- Keeps the suction between a robot's body and a cleaning pad that turns below it.
- Datum: the flat underside of the chassis, on the pad's axis.
- The chassis has a round spigot, 84 mm across and 1.8 mm deep. Air ports lie inside it. Above one of the robot's two pads a blind hole, 3.8 mm across, cuts through the spigot and reaches out to a radius of 42.4 mm.
- The pad's wheel has a flat plastic face 3.5 mm below the datum. It is closed from a radius of 39 mm to 55 mm and runs slightly out of true.
- Catches on the wheel turn at radii from 54 mm outward, up to 1.1 mm below the datum.
- Inside, the pressure is 2,800 Pa below that outside. The wheel turns at 17 rpm, either way.
- Drag must stay near 0.1 N m, since the drive has 1.5 N m in all.
- Spray, detergent and grit. 100,000 a year.

The wheel wobbles, so the seal must follow it with little force. I use a thin lip of soft NBR, pressed in a mould, on a foot 3.5 mm wide that is glued round the spigot. At the blind hole 3.1 mm of that width is left to seal, so the glue must run unbroken round the foot's outer edge.

The lip is 0.9 mm thick and leans outward and down to a radius of 50 mm, clear of the catches. The outer air then pushes on its back and holds it on the wheel: suction closes the seal and does not lift it. Leaning inward, it would be blown open.

Left free, the lip would reach 0.7 mm below the wheel's face. This preload keeps it in touch before the fan has built up any vacuum, and covers the run-out. I expect about 3 N on the lip. With a friction of 0.6 at 50 mm that drags with 0.09 N m, a figure to be tested with wet and with dry rubber.

CAD program (CadQuery, mm):

```python
"""Wheel seal. Drawn free, with its lip in the wheel's face. The underside of the chassis is at z = 19."""

import cadquery as cq

BOTTOM_Z = 19
WHEEL_Z = 13.5
WHEEL_T = 2
SEAL_IN, SEAL_OUT, SEAL_FOOT, SEAL_T = 42, 50, 3.5, 1.8
LIP_PRESS = 0.7  # the lip follows the wheel's run-out and the vacuum keeps it shut, with 3 N and 0.09 N m of drag

heel, sole, tip = SEAL_IN + SEAL_FOOT, BOTTOM_Z - SEAL_T, WHEEL_Z + WHEEL_T - LIP_PRESS
result = (
    cq.Workplane("XZ")
    .polyline([
        (SEAL_IN, BOTTOM_Z),
        (SEAL_IN, sole),
        (heel - 0.8, sole),
        (SEAL_OUT - 0.4, tip),
        (SEAL_OUT, tip + 0.8),
        (heel, sole + 0.6),
        (heel, BOTTOM_Z),
    ])
    .close()
    .revolve(360, (0, 0, 0), (0, 1, 0))
)
```
